Each end of an extruded lamp housing is closed by a plastic cap, and the joint must keep out damp. It must also part two rooms within the housing: a duct with blown air above, and the LEDs' room below.

Take the middle of the housing's underside as origin. The housing is 66 mm wide and 80 mm high, and the wall between the rooms runs across it from 14 to 18.5 mm up. The cap's flat face is 70 mm wide and reaches from 3 mm below the origin to 82 mm above. Wires pass through the cap in an opening 24 × 7 mm, centred 9.5 mm up. Four screws run in collars 6.6 mm across, at 28.5 mm to either side, 14 mm up, and 24.5 mm to either side, 66.5 mm up. The collars hold cap and housing 2 mm apart.

The cap is thin and bows easily. Ultraviolet light and 60 °C reach the joint. 200 a year.

Solid rubber would press hard enough to bow a thin cap off the wall between the rooms, which has screws only near its two ends. Closed-cell silicone sponge gives way at about 0.07 MPa for a quarter's squeeze, lets no water through, and stands the light and the heat.

The sheet is 3 mm thick. The collars stop it at 2 mm, so it is squeezed by a third however hard the screws are turned.

It covers the whole end rather than following the rim. One piece then seals the outside, the wall between the rooms and the end of the window together, and can't be laid in crooked. It is open only for the wires, with the cap's own 24 × 7 mm opening, and for the collars, with four 7 mm holes. The outline stays 0.5 mm inside the cap's edge. A laser cuts it from sheet, so 200 a year need no die.

CAD program (OpenSCAD, mm):

```openscad
// End gasket.

$fn = 96;

SIDE_PORT = [28.5, 14];
TOP_PORT = [24.5, 66.5];
PORTS = [for (p = [SIDE_PORT, TOP_PORT], s = [1, -1]) [s * p[0], p[1]]];
CAP_HALF = [[35, -3], [35, 63], [31, 76], [18, 82]];
CAP_R = 4;
WIRE_WINDOW = [24, 7];
WIRE_WINDOW_R = 3;
WIRE_WINDOW_V = 9.5;
GASKET_T = 3;
GASKET_HOLE = 7;

// A closed outline from its right half.
function both_sides(half) =
    concat(half, [for (i = [len(half) - 1 : -1 : 0]) [-half[i][0], half[i][1]]]);

module cap_plan(inset = 0) {
    offset(r = CAP_R - inset)
        offset(delta = -CAP_R)
            polygon(both_sides(CAP_HALF));
}

module wire_window() {
    translate([0, WIRE_WINDOW_V])
        offset(r = WIRE_WINDOW_R)
            square([WIRE_WINDOW[0] - 2 * WIRE_WINDOW_R,
                    WIRE_WINDOW[1] - 2 * WIRE_WINDOW_R], center = true);
}

module end_gasket_plan() {
    difference() {
        cap_plan(0.5);
        wire_window();
        for (p = PORTS)
            translate(p)
                circle(d = GASKET_HOLE);
    }
}

linear_extrude(height = GASKET_T)
    end_gasket_plan();
```
